Design the folding blade for a spraying drone's counter-clockwise rotors, seen from above. Each has two blades; we need 1,200 a year.

The blade turns on an upright 8 mm steel bush, 20 mm from the shaft. Hub and top plate stand 9.1 mm apart there. Two 0.5 mm nylon shims, 20 mm across, and a wave washer that takes 0.6 mm share that gap with the blade. The hub's middle block has a flat face 11.5 mm from the pivot, toward the shaft, and must stop the blade at 90° to either side of straight.

A rotor should lift 45 N at about 4,350 rpm and 105 N at 6,500 rpm, for no more than 2.6 N m. The next shaft is 680 mm away, so keep the tip within 320 mm of its own shaft. The blade meets sun, chemicals and grit, and pairs must balance.

At 1,200 a year a mould pays, and it repeats the twist exactly. PA6-GF30 is tough enough for grit. The blade reaches 283 mm from its pivot, a 303 mm radius. Its chord peaks at 45.6 mm, 80 mm out; pitch falls from 15.5° near the root to 6.5° at the tip. The lift is an estimate, still to be tested.

The pull sets the root. With a moment of 4,400 g mm about the shaft, 0.0044 x 681² is 2.0 kN at 6,500 rpm. The eye is 22.4 mm across and 7.5 thick, which gives 34 MPa on the bush. Grooves under the shims thin the thick section, so it sinks less, and still leave 22 MPa across the eye.

The shank is 23 mm wide, so its straight sides meet the hub's block at 90°. The gate sits on a flat at the root end; the melt then rejoins outboard of the hole, away from the loaded side. Edges keep 0.9 mm, so that they fill. Blades are paired by moment, and tape on the hub then trims each rotor to 2.8 g mm.

The part in CadQuery (millimetres):

```python
"""CCW blade."""

from math import radians, sqrt, tan
import cadquery as cq

HUB_BLOCK = 17
BLADE_Y = 20
BLADE_T = 7.5
BUSH_D = 8
SHANK_W = 2 * BLADE_Y - HUB_BLOCK
SHANK_T, EYE_GROOVE, EYE_GROOVE_DEEP = 5.5, (13.4, 18), 1.8   # the eye is cored from both faces, under its shims
BLADE_ROWS = [(18, 10, -9.5, 0, 5.6, 0), (40, 11.2, -20, 11, 5, 0.4), (60, 12.5, -28, 15.5, 4.5, 1), (80, 13, -31, 15.3, 4.1, 1.3), (100, 12.8, -30, 13.8, 3.9, 1.3),
              (125, 12.1, -27.5, 11.8, 3.6, 1.3), (150, 11.4, -24.8, 10.4, 3.3, 1.2), (175, 10.6, -22, 9.2, 3, 1.1), (200, 9.7, -19.3, 8.3, 2.7, 1),
              (225, 8.6, -16.6, 7.6, 2.4, 0.8), (245, 7.6, -14.4, 7.2, 2.1, 0.7), (265, 6.4, -12.1, 6.8, 1.8, 0.6), (283, 5, -10, 6.5, 1.6, 0.5)]
BLADE_LAND, BLADE_GATE = 0.9, 0.6 - SHANK_W / 2


def turned(profile):
    """Revolves a closed row of (diameter, station)."""
    return cq.Workplane("XZ").polyline([(d / 2, s) for d, s in profile]).close().revolve(360, (0, 0), (0, 1))


def blade_lines(row):
    """Middle line and half thickness of a blade section, from the leading to the trailing edge."""
    x, lead, trail, pitch, thick, camber = row
    for u, full in ((0, 0), (0.06, 0.52), (0.16, 0.85), (0.32, 1), (0.55, 0.85), (0.8, 0.42), (1, 0)):
        y = lead + (trail - lead) * u
        yield cq.Vector(x, y, y * tan(radians(pitch)) + camber * 4 * u * (1 - u)), (BLADE_LAND + (thick - BLADE_LAND) * full) / 2


def blade_section(row):
    over, under = ([mid + cq.Vector(0, 0, side * half) for mid, half in blade_lines(row)] for side in (1, -1))
    steps = [k / 6 for k in range(7)]
    return cq.Wire.assembleEdges([
        cq.Edge.makeSpline(over, parameters=steps),
        cq.Edge.makeLine(over[-1], under[-1]),
        cq.Edge.makeSpline(under, parameters=steps),
        cq.Edge.makeLine(under[0], over[0]),
    ])


def make_ccw_blade():
    """Pivot on the z axis, span along x."""
    blade = cq.Workplane(obj=cq.Solid.makeLoft([blade_section(row) for row in BLADE_ROWS]))
    eye_r = SHANK_W / 2 - 0.3
    gate_y = sqrt(eye_r**2 - BLADE_GATE**2)
    eye = (
        cq.Workplane("XY")
        .moveTo(BLADE_GATE, -gate_y)
        .threePointArc((eye_r, 0), (BLADE_GATE, gate_y))
        .close()  # flat for the gate
        .extrude(BLADE_T / 2, both=True)
    )
    shank = (
        cq.Workplane("XY", origin=(4, 0, 0))
        .box(18, SHANK_W, SHANK_T, centered=(False, True, True))
        .edges("|Z")
        .fillet(2)
    )
    neck = (
        cq.Workplane("XY", origin=(10, 0, 0))
        .box(19, SHANK_W - 5, SHANK_T, centered=(False, True, True))
        .edges("|Z")
        .fillet(6)
    )
    body = eye.union(shank.union(neck)).union(blade)
    body = body.cut(cq.Workplane("XY").circle((BUSH_D + 0.2) / 2).extrude(BLADE_T, both=True))
    (inner, outer), floor = EYE_GROOVE, BLADE_T / 2 - EYE_GROOVE_DEEP
    for side in (1, -1):
        body = body.cut(turned([(inner + 0.4, side * floor), (outer - 0.4, side * floor), (outer, side * BLADE_T / 2), (inner, side * BLADE_T / 2)]))
    return body


result = make_ccw_blade()
```
